A drone's plastic nose cowl has to come off its foam body for service. This piece makes the connection.

Datum: the plane between body and cowl, which leans 17 degrees; its origin is on the centre line. "Up" runs along the plane and "ahead" square to it.

- The cowl's edge is 105 mm wide and reaches from 22 mm above the origin to 66 mm below; its wall is 1.3 mm.
- Its screw seats: two at ±12 mm across, 55.2 mm down and 6.7 mm ahead, driven from ahead through 1.2 mm; one on the centre line, 9 mm up and 15.5 mm ahead, driven upward through a 1.5 mm lug inside a hollow rib 5.1 mm wide.
- The foam has two 4.1 mm holes, 8 mm deep, at ±38 mm across, 6 mm down.
- From 3 mm up downward, the foam's front face is open in the middle, about 60 mm wide. A removable belly cover fills that gap from 38 mm down, 0.3 mm behind the plane.
- Looms and hoses pass near the middle.
- The nose weighs about 150 g and sees 4 g.
- 5,000 a year.

At 4 g the nose pulls with 6 N. That is little for plastic but too much for screws in foam, so I spread it over a bulkhead glued to the foam's front face. PC-ABS, injection moulded, gives it thin walls and screw bosses in one piece.

The plate is 1.5 mm thick. Round its edge a tapered rim rises to 3 mm and guides the cowl on, with about 0.2 mm of room inside the wall at the sides and crown, where the wall slants, and 0.4 mm at the keel. At the sides the wall closes in a little faster than the rim tapers, which leaves about 0.1 mm at the rim's tip. Two pegs, 4 mm thick and 7 mm long, place the frame in the foam while the glue sets. The glue goes on the foam above and beside the open middle, and stays off the belly cover, which must still come off.

Two bosses, 5.5 mm high, meet the cowl at the chin. A tongue, 4.8 x 4.4 mm and 19 mm long, reaches into the crown's hollow rib, where the third screw enters from below and leaves no head on the outside. That hole runs across the mould's draw, so it is drilled in a jig. An opening of 46 x 28 mm lets looms and hoses through.

The part in FreeCAD (millimetres):

```python
"""Nose frame, in the aircraft's axes: y aft, z up. The brief's datum is SEAM_PLANE, whose origin lies at (0, 65.5, -17) and whose top leans forward."""

import math
import FreeCAD as App
import Part
from FreeCAD import Vector

SEAM_Y, SEAM_Z, SEAM_LEAN = 65.5, -17, 17
SEAM = (SEAM_Y, 52.5, SEAM_LEAN, 4, 2.5, -2, -8.5, -15.5, -18.5, 46.5, -41, 32.5, -61, 18.5, -77.5, -80.5)
COWL_WALL = 1.3
CHIN_SCREWS, CHIN_SCREW_SEAT = [(12, -55.2), (-12, -55.2)], 6.7  # across and up the seam's plane; the heads' distance from it
CROWN_SCREW = (9, 15.5)  # its head's place up the seam's plane and ahead of it
FRAME_PEGS, FRAME_PEG = [(38, -6), (-38, -6)], (4, 7)  # across and up the seam's plane; diameter and length
DRAFT = 1
PILOT = 0.8  # of a thread-forming screw's diameter


def tan(angle):
    return math.tan(math.radians(angle))


def spline(points):
    curve = Part.BSplineCurve()
    curve.interpolate(Points=points, Parameters=[float(i) for i in range(len(points))])
    return curve.toShape()


def peg(at, way, length, d, draft=0):
    """A round boss or hole of diameter d at its start, which narrows by the draft."""
    if draft:
        return Part.makeCone(d / 2, d / 2 - length * tan(draft), length, at, way)
    return Part.makeCylinder(d / 2, length, at, way)


def rounded_rectangle(width, height, radius, z=0):
    x, y = width / 2 - radius, height / 2 - radius
    centres = [(x, y), (-x, y), (-x, -y), (x, -y)]
    arcs = [Part.makeCircle(radius, Vector(cx, cy, z), Vector(0, 0, 1), 90 * i, 90 * i + 90) for i, (cx, cy) in enumerate(centres)]
    lines = [Part.makeLine(a.valueAt(a.LastParameter), b.valueAt(b.FirstParameter)) for a, b in zip(arcs, arcs[1:] + arcs[:1])]
    return Part.Wire([edge for pair in zip(arcs, lines) for edge in pair])


def pad(plane, size, radius, length, draft=0):
    """A boss or pocket with round corners, from the plane along its normal."""
    start = rounded_rectangle(*size, radius)
    if draft:
        by = length * tan(draft)
        end = rounded_rectangle(size[0] - 2 * by, size[1] - 2 * by, radius - by, length)
        part = Part.makeLoft([start, end], True, True)
    else:
        part = Part.Face(start).extrude(Vector(0, 0, length))
    part.Placement = plane
    return part


SEAM_PLANE = App.Placement(Vector(0, SEAM_Y, SEAM_Z), App.Rotation(Vector(1, 0, 0), 90 + SEAM_LEAN))  # its normal points to the nose
SEAM_NORMAL = SEAM_PLANE.Rotation.multVec(Vector(0, 0, 1))
SEAM_UP = SEAM_PLANE.Rotation.multVec(Vector(0, 1, 0))


def chin_plane(spot, offset):
    return SEAM_PLANE * App.Placement(Vector(spot[0], spot[1], offset), App.Rotation())


def hull_section(row, crease):
    y, w, lean, *r = row
    back = [(f * w, z) for f, z in zip((0, 0.3, 0.55, 0.78, 1), r[:5])]
    belly = [(w, r[5]), r[6:8], r[8:10], r[10:12], (0, r[12])]
    spot = lambda x, z: Vector(x, y + (crease - z) * tan(lean), z)
    top = [spot(-x, z) for x, z in back[:0:-1]] + [spot(x, z) for x, z in back]
    low = [spot(x, z) for x, z in belly] + [spot(-x, z) for x, z in belly[-2::-1]]
    return Part.Wire([spline(top), Part.makeLine(top[-1], low[0]), spline(low), Part.makeLine(low[-1], top[0])])


def inset(row, by):
    """A hull row moved inward."""
    inward = (0, -1, 0, -1, -1, -1, -1, -1, -0.6, -1, 0.3, -0.9, 0.6, -0.6, 0.9, 1)
    return [v + by * way for v, way in zip(row, inward)]


STIRRUP_T = 1.5
CROWN_SEAT = chin_plane((0, CROWN_SCREW[0]), CROWN_SCREW[1]).Base
FRAME_T = 1.5


def moulded_nose_frame():
    """A bulkhead, pegged and glued to the foam."""
    outline = lambda by, ahead: hull_section(inset(SEAM, by), SEAM_Z).translated(SEAM_NORMAL * ahead)
    bulkhead = Part.makeLoft([outline(COWL_WALL + 0.45, 0), outline(COWL_WALL + 1.5, 3)], True, True)
    bulkhead = bulkhead.cut(Part.makeLoft([outline(COWL_WALL + 3.1, FRAME_T), outline(COWL_WALL + 2.9, 3.5)], True, True))
    bulkhead = bulkhead.cut(pad(chin_plane((0, -17), 0), (46, 28), 6, 4))
    bosses, holes = [], []
    for spot in CHIN_SCREWS:
        at = chin_plane(spot, 0).Base
        bosses.append(peg(at, SEAM_NORMAL, CHIN_SCREW_SEAT - 1.2, 5, DRAFT))
        holes.append(peg(at, SEAM_NORMAL, CHIN_SCREW_SEAT, 2.2 * PILOT))
    bosses.append(pad(chin_plane((0, CROWN_SCREW[0] + STIRRUP_T + 2.15), 0), (4.8, 4.4), 0.5, CROWN_SCREW[1] + 3.5, 0.5))
    bosses += [peg(chin_plane(spot, 0).Base, -SEAM_NORMAL, FRAME_PEG[1], FRAME_PEG[0], DRAFT) for spot in FRAME_PEGS]
    return bulkhead.fuse(bosses).removeSplitter().cut(holes)


bulkhead = moulded_nose_frame()
bulkhead = bulkhead.cut(peg(CROWN_SEAT, SEAM_UP, STIRRUP_T + 5, 1.75))

result = bulkhead
Part.show(result)
```
